One part is to close the backs of both connector halves, plug and socket, and keep their contacts in. Mating pushes the contacts against it, with an estimated 80 N in all, still to be tested.

Datum: connector centre, on the housing's flat back rim.

- Three contacts at x 0, y -37, 18 and 37: hexagons 10 mm across flats, flush with the rim, with 9 mm round tails that pass through to their lugs.
- Signal insert at y -7: body 13 x 25 mm, flush with the rim; tail 9 x 21 mm.
- Screw holes in the housing: 2.8 mm, at y ±52.

Module sockets float 0.8 mm each way in a steel plate's 27.6 x 121.6 mm opening. The plate's underside is 0.2 mm above the datum, and your part must stop the socket lifting out. In the plinth the socket stands on four ribs instead, at x ±12, from y ±56.5 outward.

Up to 657 V DC, flame-retardant, 80,000 a year.

Everything that has to be held ends flush with one flat rim, so the part can be a flat plate. It is 4 mm glass-epoxy sheet (FR4), which is flame-retardant and insulates between the live tails. It is routed, with a cutter of 1.4 mm or less for the signal window's corners.

Holes of 9.3 mm pass the contacts' tails but not their hexagons, whose corners lap the plate by 1.1 mm. Even if one contact took the whole 80 N, the bearing area of 87 - 68 = 19 mm² would see about 4 N/mm². The signal window, 9.4 x 21.4 mm, laps the insert's body by 1.8 mm all round.

Bending sets the material and the thickness. Only the plate's two screws, 104 mm apart, hold it against the push. Shared evenly by the three contacts and the insert, 80 N would bow 2 mm polycarbonate by about 5 mm even with its ends clamped, and by far more if they tilt, while the power pins wipe only 4.5 mm. The 4 mm FR4 bows by about 0.5 mm even with its ends free to tilt. Both halves bow, which leaves the pins about 3.5 mm of wipe.

The plinth's designer is asked to make the four ribs 2 mm shorter, so that they end 4 mm below the datum. The 9.5 mm long screws reach 5.5 mm into the housing.

The outline is 31.6 x 125.6 mm, 2 mm larger than the steel plate's opening on every side. With the socket pushed 0.8 mm across, 1.2 mm still catches. The plate also reaches about 5 mm over the plinth's ribs.

All openings lie on the long centre line. The plate can be turned over, so it fits both halves, although they face opposite ways. Two 3.8 mm holes take 3.5 mm tapping screws.

The part in CadQuery (millimetres):

```python
"""Contact retainer. Closes the back of a connector half; on a module's socket it also reaches under the steel plate.

z = 0 lies on the housing's rim, and z points away from the housing: down on a socket, up on a plug."""

import cadquery as cq

TAPPING_CLEAR = 3.8
STRING_Y, SIGNAL_Y, EARTH_Y, RETURN_Y, RETAINER_Y = -37, -7, 18, 37, 52
CONTACTS = [(0, STRING_Y), (0, RETURN_Y), (0, EARTH_Y)]
RETAINER_SCREWS = [(0, -RETAINER_Y), (0, RETAINER_Y)]
SHROUD = (26, 120, 5)
TAIL_D = 9
RETAINER_T = 4  # FR4, stiff enough between screws 104 apart
INSERT = (11, 23, 1.5)


def rounded(size, grow=0, at=(0, 0)):
    """Plate of size (x, y, corner radius), grown all round."""
    return (
        cq.Workplane("XY")
        .center(*at)
        .rect(size[0] + 2 * grow, size[1] + 2 * grow)
        .extrude(RETAINER_T)
        .edges("|Z")
        .fillet(max(size[2] + grow, 0.5))
    )


result = (
    rounded(SHROUD, 2.8)
    .faces(">Z")
    .workplane(origin=(0, 0, 0))
    .pushPoints(CONTACTS)
    .hole(TAIL_D + 0.3)
    .cut(rounded(INSERT, -0.8, at=(0, SIGNAL_Y)))
    .pushPoints(RETAINER_SCREWS)
    .hole(TAPPING_CLEAR)
)
```
